Each cart wheel hangs between two of these, and a cart has four wheels: 800 a year. The housing bolts up under a steel seat.

Datums are the shaft's axis and your face toward the wheel. The seat has a milled slot, 244.2 mm wide and 4 mm deep, whose floor is 90.5 mm above the axis, with a 0.5 mm shim between. Two M16 bolts, 204 mm apart, go up into it 27 mm from the datum face. Inside sit a spherical roller bearing, 70 x 125 x 31, and on the wheel's side a lip seal, 80 x 100 x 10. A cover closes the far side with four M8 screws on a 143 mm circle and a spigot up to 7.7 mm long.

Loads: 29 kN upward and 11 kN along the shaft. Keep within 60 mm along the shaft and 110 mm below the axis. The axis height must hold 0.03 mm.

At 800 a year a pattern pays, so it is a sand casting in ductile iron, which takes knocks that could crack grey iron. It parts at mid-width, with 1.5 degrees of draft each way.

The load pushes up, so the body runs straight from bore to foot, 160 mm wide, and the bolts only clamp. At 60 kN each they hold 2 x 60 x 0.15 = 18 kN by friction against the 11 kN thrust. The foot is 26 mm thick at the parting, and spot-faced to 24 mm under the bolts.

The wall round the bearing is 17 mm because the M8 holes need it. The bore steps from 84 to 100 to 125 mm: a 3 mm lip stops the seal, and a shoulder at 15 mm stops the bearing. The width of 54 mm leaves room for the cover's spigot.

Sole and foot ends carry 3 mm of stock and are finished with the bores in one set-up, which is how the 90 mm height holds 0.03. The two end faces need 3 mm of stock as well, and are milled to the 54 mm width: the longest spigot stops only 0.3 mm short of the bearing, closer than a sand casting holds. Small chamfers lead the 244 mm foot into its slot.

CAD program (build123d, mm):

```python
"""Bearing housing."""

import math
from build123d import *

WHEEL_BEARING = (70, 125, 31)  # 22214: bore, outside, width
WHEEL_SEAL = (80, 100, 10)
HOUSING_D, HOUSING_W, CENTRE_H, FOOT_L, FOOT_T, FOOT_BOLTS = 160, 54, 90, 244, 24, 204
HOUSING_LIP, HOUSING_SHOULDER, FOOT_SPOT, FOOT_LEAD, CAST_R = 3, 15, 32, 1, 5
HOUSING_BORE = [0, (WHEEL_SEAL[0] + 4, HOUSING_LIP), (WHEEL_SEAL[1], HOUSING_SHOULDER), (WHEEL_BEARING[1], HOUSING_W)]
COVER_PCD = 143
COVER_SCREWS = 4
DRAFT = 1.5
COARSE = {3: 0.5, 5: 0.8, 6: 1, 8: 1.25, 10: 1.5, 12: 1.75, 16: 2}
CLEAR = {3: 3.2, 4: 4.5, 5: 5.5, 6: 6.6, 8: 9, 10: 11, 12: 13.5, 16: 17.5}
UP = (Align.CENTER, Align.CENTER, Align.MIN)
DOWN = (Align.CENTER, Align.CENTER, Align.MAX)


def stepped(outline, edge=1.0, inside=False, stock=None, open_ends=(True, True)):
    """(radius, z) along a turned outline, its free edges chamfered. stock: {diameter: extra metal a side}."""
    start, *steps = outline
    sign, points = -1 if inside else 1, []
    for k, (d, to, *kind) in enumerate(steps):
        if kind == ["cone"]:  # it rises from d to its larger neighbour
            way = 1 if k + 1 < len(steps) and steps[k + 1][0] > d else -1
            (tip, root), wide = (start, to)[::way], steps[k + way][0]
            extra = (stock or {}).get(wide, 0)
            points += [(d / 2, tip), *[(wide / 2 + extra, root + (root - tip) * 2 * extra / (wide - d))] * bool(extra)][::way]
            start = to
            continue
        extra = (stock or {}).get(d, 0)
        r = d / 2 + sign * extra
        for z, way, j in ((start, 1, k - 1), (to, -1, k + 1)):
            if 0 <= j < len(steps):
                drop = sign * (d - steps[j][0]) / 2
                size = min(edge, drop / 2) if drop > 1.2 and len(steps[j]) == 2 else 0
            else:
                size = edge * open_ends[j > 0]
            size += extra * bool(size)
            points += [(r - sign * size, z), (r, z + way * size)][::way] if size else [(r, z)]
        start = to
    return points


def section(outline, edge=1.0, **how):
    """Half the section of a turned outline, from the axis out."""
    points = stepped(outline, edge, **how)
    with BuildSketch(Plane.XZ) as half:
        Polygon((0, points[0][1]), *points, (0, points[-1][1]), align=None)
    return half.sketch


def circle_of(pcd, count, first=0):
    return [(pcd / 2 * math.cos(a), pcd / 2 * math.sin(a)) for a in (math.radians(first + 360 * k / count) for k in range(count))]


def blind_thread(d, depth):
    """A tapped hole going down from z = 0, its core drilled three pitches further."""
    with BuildPart() as hole:
        Cylinder(d / 2, depth, align=DOWN)
        Cylinder(round(d - COARSE[d] + 0.01, 1) / 2, depth + 3 * COARSE[d], align=DOWN)
    return hole.part


COVER_HOLES = circle_of(COVER_PCD, COVER_SCREWS, 45)


def housing_outline(stock=0):
    """The casting at its parting, with that much stock on the foot's sole and ends."""
    with BuildSketch() as outline:
        Circle(HOUSING_D / 2)
        Rectangle(HOUSING_D, CENTRE_H, align=(Align.CENTER, Align.MIN))
        with Locations((0, CENTRE_H - FOOT_T - 2)):
            Rectangle(FOOT_L + 2 * stock, FOOT_T + 2 + stock, align=(Align.CENTER, Align.MIN))
        fillet([outline.vertices().sort_by_distance((s * HOUSING_D / 2, CENTRE_H - FOOT_T))[0] for s in (-1, 1)], CAST_R)
    return outline.sketch


with BuildPart() as housing:
    for way in (1, -1):
        extrude(Pos(0, 0, HOUSING_W / 2) * housing_outline(3), way * HOUSING_W / 2, taper=DRAFT)
    with Locations((0, CENTRE_H, 0)):
        Box(FOOT_L, 2 * HOUSING_D, HOUSING_W, align=(Align.CENTER, Align.MAX, Align.MIN), mode=Mode.INTERSECT)
    with BuildSketch(), Locations(*[(s * FOOT_L / 2, CENTRE_H) for s in (-1, 1)]):  # lead-ins for the register
        RegularPolygon(FOOT_LEAD, 4)
    extrude(amount=HOUSING_W, mode=Mode.SUBTRACT)
    revolve(section(HOUSING_BORE, inside=True, open_ends=(False, True), edge=0.6), Axis.Z, mode=Mode.SUBTRACT)
    with Locations(*[(x, y, HOUSING_W) for x, y in COVER_HOLES]):
        add(blind_thread(8, 18), mode=Mode.SUBTRACT)
    with Locations(*[Plane((s * FOOT_BOLTS / 2, CENTRE_H - FOOT_T, HOUSING_W / 2), z_dir=(0, 1, 0)) for s in (-1, 1)]):
        Cylinder(CLEAR[16] / 2, FOOT_T, align=UP, mode=Mode.SUBTRACT)
        Cylinder(FOOT_SPOT / 2, CAST_R, align=DOWN, mode=Mode.SUBTRACT)

result = housing.part
```
